Draw the rain cover for the electronics on top of an outdoor insect lamp. Zero is the underside of the lamp's round floor, which is 5 mm thick and 293 mm across, and can be screwed from below.

What it covers: near the middle, units, insulators and wires within 118 mm radius and up to 69 mm high. Further out, four post screws at 134 mm radius, on the x and y axes, 10 mm high, and a supply lead that comes up at 132 mm radius, 225° round from x, and turns inward at 21 mm. The nut of the lead's gland reaches out to 140 mm radius and is 8 mm high.

A foam ring, 283 mm inside, 294 outside and 3 thick, seals cover to floor; it should be squeezed to 2 mm. In the middle of the roof goes an M6 eye bolt, with a bonded seal under its collar and a nut inside, by which the lamp is lifted for service. Take 100 N.

It lives in sun and rain at -20 to 50 °C. Forty a year, and moulds are ruled out.

A shell of 300 mm with bosses inside would normally be moulded. For 40 a year I sinter it from PA12, with 3 mm walls, and paint it against the sun.

The shape is stepped. A brim 300 mm across and 33 high covers the post screws and the bend of the supply lead. Above it a drum of 260 mm is enough, which saves powder. It is 119 mm high in all, and the ribs leave 97 mm free, so the wires at 69 mm stay clear.

Inside the brim a ledge sits 2 mm above the floor and squeezes the 3 mm foam by a third. The brim's wall runs on down to the floor's underside, so rain drips off outside the seal. Four bosses at 139 mm radius take tapping screws from below, 25 N each when the lamp is lifted.

The eye's pull goes into a 6 mm disc, and from there through three crossing ribs, 20 mm deep, to the drum's wall. A short collar round the disc leaves room for the nut. The ribs start 2 mm below the roof's top, within its 3 mm. Level with the top, their six outer ends would stick 0.7 mm out of the roof's rounded edge, as sharp corners on which paint stays thin.

CAD program (build123d, mm):

```python
"""Lamp cap."""

import math
from build123d import *

CLEAR = {3: 3.4, 4: 4.5, 5: 5.5, 6: 6.6, 8: 9, 10: 11}
BRIM_Z, BRIM_R, BRIM_H, CAP_R, CAP_TOP, CAP_WALL, CAP_FLOOR_T = 293, 150, 33, 130, 412, 3, 5
CAP_GASKET = (283, 294, 3)
CAP_GASKET_GAP = 2
UP = (Align.CENTER, Align.CENTER, Align.MIN)
DOWN = (Align.CENTER, Align.CENTER, Align.MAX)
CUT = Mode.SUBTRACT


def polar(r, angle):
    return r * math.cos(math.radians(angle)), r * math.sin(math.radians(angle))


def ring(r, count, start=0):
    return [polar(r, start + 360 * k / count) for k in range(count)]


def half_section(*points):
    """The (r, z) outline of a round piece."""
    return Face(Wire.make_polygon([(r, 0, z) for r, z in points]))


def tube(bore, outside, length, z=0):
    with BuildPart() as part:
        revolve(half_section((bore / 2, z), (outside / 2, z), (outside / 2, z + length), (bore / 2, z + length)), Axis.Z)
    return part.part


def drilled(d, depth):
    """A flat-ended hole down from the current places."""
    Cylinder(d / 2, depth, align=DOWN, mode=CUT)


CAP_SCREWS = ring(BRIM_R - 11, 4, 20)

step, top, wall = BRIM_H, CAP_TOP - BRIM_Z, CAP_WALL
with BuildPart() as cap:
    with BuildSketch(Plane.XZ) as section:
        Polygon((0, top - wall), (CAP_R - wall, top - wall), (CAP_R - wall, step - wall), (BRIM_R - wall, step - wall), (BRIM_R - wall, 0), (BRIM_R, 0), (BRIM_R, step), (CAP_R, step), (CAP_R, top), (0, top), align=None)
        fillet([v for v in section.vertices() if (v.X, v.Y) in ((BRIM_R, step), (CAP_R, top))], 4)
    revolve(axis=Axis.Z)
    with Locations(*[(*p, CAP_FLOOR_T) for p in CAP_SCREWS]):
        Cylinder(9, step - CAP_FLOOR_T - 1.5, align=UP)
        Cylinder(1.4, 14, align=UP, mode=CUT)
    add(tube(CAP_GASKET[0], 2 * BRIM_R - wall, wall, CAP_FLOOR_T + CAP_GASKET_GAP))
    add(tube(CAP_GASKET[0] - 0.5, CAP_GASKET[1], CAP_GASKET_GAP, CAP_FLOOR_T), mode=CUT)
    with Locations((0, 0, top - 2)):  # keeps the ribs' ends inside the roof's rounded edge
        for turn in (0, 60, 120):
            Box(2 * CAP_R - wall, wall, 20, rotation=(0, 0, turn), align=DOWN)  # ribs that carry the eye
    with Locations((0, 0, top)):
        Cylinder(17, 22, align=DOWN)
        Cylinder(14, 22, align=DOWN, mode=CUT)
        Cylinder(14, 2 * wall, align=DOWN)
        drilled(CLEAR[6], 2 * wall)

result = cap.part
```
